Under the middle of a lift-off deck cover, 4 mm thick, runs a stiffener that carries the load across an open well. The well lies between two rails whose inner faces are 400 apart. Below each rail a seat reaches 20 mm into the well, with its top 40 mm below the cover's underside. The full payload of 4.9 kN may stand over the middle of the span. The stiffener must lift out together with the cover, because batteries lie beneath, and go back without being aligned. It gets wet; 100 are needed a year.

The cover and the seats leave exactly 40 mm of height, so 40 x 40 box tube fits without machining, and its flat top gives two long edges to weld to the cover. I take S235 with 3 mm walls.

Between the middles of its bearing lengths the span is 377 mm. The load gives 4905 x 377 / 4 = 462 N m; with rounded corners the tube has 4.86 cm3, so the stress is 95 MPa. It sags by less than 0.3 mm.

It is sawn to 394, which leaves 3 mm to each rail, so it drops in even if the rails have drawn together in welding. Each end still rests on 17 mm of its seat. It isn't fixed to the seats, so the cover lifts straight off.

The part in CadQuery (millimetres):

```python
"""Cover rib."""

import cadquery as cq

TUBE_W = 40
TUBE_WALL = 3
TUBE_R = 4
INNER_RAIL_Y = 220
WELL_W = 2 * INNER_RAIL_Y - TUBE_W
RIB_L = WELL_W - 6


def bar(width, height, length, radius):
    return cq.Workplane("YZ").rect(width, height).extrude(length / 2, both=True).edges("|X").fillet(radius)


def tube(width, height, length, wall):
    """Box section along x, about the origin."""
    outside = bar(width, height, length, TUBE_R)
    inside = bar(width - 2 * wall, height - 2 * wall, length, TUBE_R - wall)
    return outside.cut(inside)


result = tube(TUBE_W, TUBE_W, RIB_L, TUBE_WALL)
```
